- Job: closes the top of the motor pod on a drone's front arm, holds a radio antenna upright and carries the arm's lamp.
- Made 6,000 times a year; sun, rain and wind.
- Datum: the arm tube's axis where it crosses the rotor's; x outward, z up.
- Arm tube: carbon, 24 across, ends at x -6. It is glued into the pod's lower half saddle, which starts at x -37 and is 28 to 29 across.
- Pod: its rim lies at z 0, 31.2 wide up to x 14, then narrowing to 14.8 at x 28.4. Beyond x 12 its edge drops to x 24, z -20, then straight down to z -27; this part fills that opening.
- Four posts for 2.2 mm screws, tops at z 0: x -28 and -11, y ±16.6.
- Antenna: strip 7 × 56 × 0.8 for 2.4 and 5.8 GHz, upright, centred on z 54.
- Lamp lens: 9.6 × 32, centred at x 28.5, z -5, facing outward, with an LED strip behind it.

The wall in front of the antenna must let radio through and stand years of sun, which rules out metal and carbon and points to ASA. At 6,000 a year it is injection-moulded.

The part is a hollow tower with 1.8 mm walls, closed at z 87. The strip ends at z 82, so it fits with a few millimetres over, and its lower end is 14 mm above the top of the carbon tube. The tower tapers upward, which frees it from the core.

Below, a half saddle bored 24.2 lies on the tube, with two ribs running over it in line with the four screws. The screw heads sit on bosses 4 mm high.

The front tongue follows the pod's dropping edge. It has a recess 0.5 deep for the lens and a smaller window behind it, so the lens has a ledge to be glued to. That window faces sideways to the mould's opening and needs a slide. The parting follows the seam.

The part in CadQuery (millimetres):

```python
"""Antenna blade."""

from math import atan2, cos, tan
import cadquery as cq

AFT = (0, 1, 0)
SIDES = (-1, 1)

BOND = 0.1  # gap between saddle and tube, all round; no glue here
TUBE_D = 24
POD_WALL = 1.8
FOOT_TOP = -27
BARREL_FROM = -37
BARREL_R = 14
POD_ROWS = [(-28, [(-24, 16.2), (14, 17), (29, 8)]), (0, [(-23.4, 15.6), (14, 15.6), (28.4, 7.4)])]
TOWER_ROWS = [(0, [(-6, 15.6), (14, 15.6), (28.4, 7.4)]), (14, [(-1, 11.5), (14, 13), (28.1, 7)])]
BLADE_ROWS = [(23, [(4, 9), (16, 11), (27, 6.5)]), (87, [(6, 7), (15, 8), (23, 5)])]
POD_SEAM = [(12, 0), (24, -20), (24, FOOT_TOP), (40, FOOT_TOP), (40, 0)]
CLAMP_XS, CLAMP_Y = (-28, -11), 16.6
COVER_SCREWS = [(x, s * CLAMP_Y) for x in CLAMP_XS for s in SIDES]
LAMP = cq.Plane((28.5, 0, -5), AFT, (28, 0, 0.6))
LAMP_SIZE, LAMP_SUNK = (9.6, 32), 0.5


def about_x(half):
    return [*[(x, -y) for x, y in half], *half[::-1]]


def outline(points, r, z=0, inset=0):
    """A convex polygon with corners of radius r, drawn in by inset, at height z."""
    p = [cq.Vector(x, y, 0) for x, y in points]
    radius = max(r - inset, 0.5)
    corners = []
    for a, b, c in zip(p[-1:] + p[:-1], p, p[1:] + p[:1]):
        u, v = (b - a).normalized(), (c - b).normalized()
        half = atan2(u.cross(v).z, u.dot(v)) / 2
        inward = cq.Vector(-(u + v).y, (u + v).x, 0).normalized()
        b = b + inward * (inset / cos(half)) + cq.Vector(0, 0, z)
        run, bulge = radius * tan(half), radius * (1 / cos(half) - 1)
        corners.append((b - u * run, b + inward * bulge, b + v * run))
    edges = []
    for this, following in zip(corners, corners[1:] + corners[:1]):
        edges.append(cq.Edge.makeThreePointArc(*this))
        edges.append(cq.Edge.makeLine(this[2], following[0]))
    return cq.Wire.assembleEdges(edges)


def pod_loft(rows, wall=0, closed=False):
    """The body through all rows, drawn in by wall; closed leaves a wall at the top too."""
    sections = [
        outline(about_x(half), 3, z - (wall if closed and k == len(rows) - 1 else 0), wall)
        for k, (z, half) in enumerate(rows)
    ]
    return cq.Workplane(obj=cq.Solid.makeLoft(sections, True))


def half_ring(points):
    """A profile turned over the upper half of the arm tube."""
    return cq.Workplane("XY").polyline(points).close().revolve(180, (0, 0, 0), (1, 0, 0))


def cones(places, d0, z0, d1, z1):
    """Drafted bosses or cored holes, from diameter d0 at height z0 up to d1 at z1."""
    cone = cq.Solid.makeCone(d0 / 2, d1 / 2, z1 - z0)
    return (
        cq.Workplane("XY", origin=(0, 0, z0))
        .pushPoints(places)
        .eachpoint(lambda loc: cone.moved(loc), True)
    )


def lamp_cut(grow, r, z, depth):
    """A rounded pocket on the lamp's plane, larger than the lamp by grow all round."""
    w, h = LAMP_SIZE
    sketch = cq.Sketch().rect(w + 2 * grow, h + 2 * grow).vertices().fillet(r)
    return cq.Workplane(LAMP).workplane(offset=z).placeSketch(sketch).extrude(depth)


cover = (
    pod_loft(POD_ROWS)
    .cut(pod_loft(POD_ROWS, POD_WALL))
    .intersect(cq.Workplane("XZ").polyline(POD_SEAM).close().extrude(20, both=True))
    .union(pod_loft(TOWER_ROWS + BLADE_ROWS))
    .union(half_ring([(BARREL_FROM, 0), (1, 0), (1, BARREL_R + 0.5), (BARREL_FROM, BARREL_R)]))
)
for x in CLAMP_XS:
    cover = cover.union(half_ring([(x - 3, 12), (x + 3, 12), (x + 2.2, 15.4), (x - 2.2, 15.4)]))

cover = (
    cover.union(cones(COVER_SCREWS, 5.9, 0, 5.7, 4))
    .cut(cones(COVER_SCREWS, 4.6, 4, 5.2, 16))
    .cut(cones(COVER_SCREWS, 2.4, 0, 2.6, 4))
    .cut(pod_loft(TOWER_ROWS + BLADE_ROWS, POD_WALL, True))
    .cut(
        cq.Workplane("YZ", origin=(BARREL_FROM, 0, 0))
        .circle(TUBE_D / 2 + BOND)
        .extrude(1 - BARREL_FROM)
    )
    .cut(lamp_cut(0.1, 2.1, -LAMP_SUNK, 3))
    .cut(lamp_cut(-1.4, 0.6, 0, -3))
)

result = cover
```
